This blade splits logs that a ram pushes against it along a beam, and it moves up and down to suit their thickness. Datums are the beam's top face and the exit-side wall of a 27 mm wide opening. That wall guides the blade down to −190 mm; an opposite wall stands at 132 mm, from −132 to −190 mm, and above it the opening is 176 mm long. A 25 mm pin carries the blade from below, centred at −365 mm and 96 mm from the wall, and lifts it by 122 mm while drifting to 66 mm. Raised, it meets logs lying from 27 to 407 mm high; the ram stops at 186 mm. Two 15 mm side blades are welded on at 105 mm height when lowered, 9 to 126 mm from the wall. The load is 178 kN, centred up to 217 mm high; 400 a year.

Bending decides the material. The shank is 130 mm long and 25 mm thick, 1 mm clear of the guides all round, and 178 kN at 217 mm gives 549 MPa. Wear steel of 450 HB yields at about 1,100 MPa and holds an edge.

The cutting edge stands 40 mm ahead of the shank, 15 mm short of the ram's stop. It is 400 mm long. Raised, it reaches from 22 to 422 mm above the beam and so covers the thickest log. Where it steps back to the shank, a 30 mm radius eases the stress.

Both faces are bevelled at 17 degrees to a 1 mm land. The bevels are 39 mm long, so they run out just before the shank and leave it full thickness.

The profile is laser cut and the bevels milled. The plate is preheated before the side blades are welded on, then powder coated.

The model, in CadQuery:

```python
"""Wedge, drawn lowered: x runs from the exit side toward the ram, y up. The exit-side wall is at x = 334, the beam's top face at y = 430."""

import math
import cadquery as cq

SIDES = (-1, 1)  # left, right


def tan(angle):
    return math.tan(math.radians(angle))


WEDGE_Y0 = 335
WEDGE_Y1 = 465
EDGE_Y = 505
EDGE_Z0 = 330
WEDGE_T = 25
WEDGE_TOP = 730
WEDGE_BEVEL = 17
THROAT_R = 30
LAND = 0.5
LIFT_PIN = (430, 65)
LIFT_PIN_D = 25
WEDGE_EDGE = [(EDGE_Y, EDGE_Z0), (EDGE_Y, WEDGE_TOP)]


def plate(corners, thickness):
    """A polygonal plate about z = 0; a third number rounds its corner."""
    body = cq.Workplane("XY").polyline([c[:2] for c in corners]).close().extrude(thickness / 2, both=True)
    for x, y, r in (c for c in corners if len(c) == 3):
        body = body.edges(cq.selectors.NearestToPointSelector((x, y, 0))).fillet(r)
    return body


def bevel(body, x, angle):
    """Takes both faces of a plate down to the edge at x."""
    for face in SIDES:
        ground = [
            (x + 5, face * (LAND - 5 * tan(angle))),
            (x - 100, face * (LAND + 100 * tan(angle))),
            (x + 5, face * 50),
        ]
        body = body.cut(cq.Workplane("XZ").polyline(ground).close().extrude(800, both=True))
    return body


bevelled = True

foot = LIFT_PIN[1] + LIFT_PIN_D / 2
result = plate(
    [
        (WEDGE_Y0, foot, 5),
        (WEDGE_Y1, foot, 5),
        (WEDGE_Y1, EDGE_Z0, THROAT_R),
        *WEDGE_EDGE,
        (WEDGE_Y0 + 75, WEDGE_TOP, 20),
        (WEDGE_Y0, 580, 60),
    ],
    WEDGE_T,
)
if bevelled:
    result = bevel(result, EDGE_Y, WEDGE_BEVEL)
```
